A toughened glass door has a notch 46 mm high, cut in from its edge to a half-round end at X = -42 (X from the lock cylinder's axis, toward the door's edge), and this liner keeps the lock's aluminium off the cut glass. It is glued round a D-shaped spigot on one half of the lock, which is 41 mm high at its root, runs from X -39.5 to 58 with 7 mm front corners, stands 9 mm tall and narrows by 2.5 degrees a side. Each half carries a 1.5 mm gasket round the liner, 0.1 mm clear of it, and 0.7 mm clear at X 8 on both long sides, as room for a 4 mm wide moulding gate. The halves stand 13 to 15 mm apart on 10 to 12 mm glass and must not be held apart there, but in the packed lock, without glass, the liner has to keep them 11 mm apart. Indoor use; 30,000 a year.

Glass needs a softer neighbour than aluminium, and a closed band of this shape is a simple moulding, so the sleeve is black PA6, injection moulded.

It is 11 mm deep. That spaces the packed halves, covers the whole 9 mm spigot and leaves 2 to 4 mm free on glass, so the clamp force never passes through it. On 12 mm glass the last 2.5 mm of the cut edge therefore faces only air.

Outside it is 45 mm high and runs from X -41.5 to 60, which leaves 0.5 mm to the notch. The gate goes on a long side at X 8, at the very edge of the wide end, so that what is left of it stands in the gasket's relief and not against the glass. The wall is 1.5 mm all round. Inside and outside both taper 0.6 degrees, so the wall stays even and the part leaves its tool; the wide end goes against the spigot's root.

Between sleeve and spigot there is 0.5 to 0.8 mm for adhesive. Polyamide is not easy to glue, so that joint has to be tested.

The model, in CadQuery:

```python
"""Sleeve."""

import cadquery as cq

BOLT_FLATS = 10.5
GUIDE_PLAY = 0.15
LID_T = 3
GASKET_T = 1.5
GAP = 8  # between the gaskets as packed; it opens for glass of 10 to 12
CUTOUT_FRONT = 60
CUTOUT_BACK = -41.5
CUTOUT_H = 45
CUTOUT_R = 9
SLEEVE_WALL = 1.5
LID_Z = BOLT_FLATS / 2 + GUIDE_PLAY
RIM_Z = LID_Z + LID_T
PLATE_Z = RIM_Z + 2 * GASKET_T + GAP


def d_shape(front, back, height, radius):
    """Square toward the bolt, half round at the other end."""
    centre = back + height / 2
    half = height / 2
    return (
        cq.Workplane("XY")
        .moveTo(centre, -half)
        .lineTo(front - radius, -half)
        .tangentArcPoint((front, -half + radius), relative=False)
        .lineTo(front, half - radius)
        .tangentArcPoint((front - radius, half), relative=False)
        .lineTo(centre, half)
        .threePointArc((back, 0), (centre, -half))
        .close()
    )


def cutout(inset=0):
    """The sleeve's outline, or a line inside it; the notch in the glass runs on from it to the door's edge."""
    return d_shape(CUTOUT_FRONT - inset, CUTOUT_BACK + inset, CUTOUT_H - 2 * inset, CUTOUT_R - inset)


def sleeve_skin(inset=0):
    return cutout(inset).extrude(PLATE_Z - RIM_Z, taper=0.6)


result = sleeve_skin().cut(sleeve_skin(SLEEVE_WALL))
```
